- Four of these carry a terminal box above a motor's aluminium housing and form the earth path between them. 1200 a year.
- From the bare, flat spot on the housing, 17 mm across: the box's underside lies at 37 mm.
- On the way it passes a 17 mm hole in an air jacket, which it should not touch.
- An M8 screw comes down through the box's floor and the pillar into the housing, and clamps them with about 10 kN.
- The supply's earth cores total 48 mm² of copper.
- Box and housing are both aluminium, painted; up to 105 °C, in moving air.

The pillar is a spacer that must also conduct. Aluminium suits both ends: it grows with the housing and makes no galvanic pair with it or the box. The finish stays bare. The box's underside must be bare too where each pillar bears, 17 mm across round the screw's hole: paint left there can break the earth path, so mask these spots before painting.

A 15 mm round bar leaves 1 mm all round in the 17 mm holes. With a 9 mm hole for the screw the section is π/4 × (15² - 9²) = 113 mm². Four of them side by side are far more than the earth cores need.

The ends are chamfered 0.5 mm outside, so about 90 mm² bears; 10 kN makes 111 MPa, which 6061-T6 stands. Length matters most, since four pillars set the box level: each is sawn from bar, then faced at both ends to 37 mm and drilled.

The part in build123d (millimetres):

```python
"""Box pillar. Stands on a bare spot of the housing and passes through the jacket: it carries the box, and earths the frame."""

from build123d import *

CLEARANCE = {3: 3.4, 4: 4.5, 5: 5.5, 6: 6.6, 8: 9, 10: 11, 12: 13.5}  # ISO 273, medium
FIN_GROOVES = [(40.5, 3, 155), (48.5, 3, 153), (64, 12, 146), (76, 3, 152), (90, 16, 143)]  # middle, width, floor
JACKET = 354
HEIGHT = JACKET / 2
TAIL_SPACER = (8.4, 24, 2)
BOX_LEVEL = HEIGHT + TAIL_SPACER[2]
PILLAR_D = 15
PILLAR_LEVEL = FIN_GROOVES[-1][2] - 1
BASE = (Align.CENTER, Align.CENTER, Align.MIN)
PILLAR_L = BOX_LEVEL - PILLAR_LEVEL

with BuildPart() as pillar:
    Cylinder(PILLAR_D / 2, PILLAR_L, align=BASE)
    chamfer(pillar.edges().filter_by(GeomType.CIRCLE), 0.5)
    Hole(CLEARANCE[8] / 2)

result = pillar.part
```
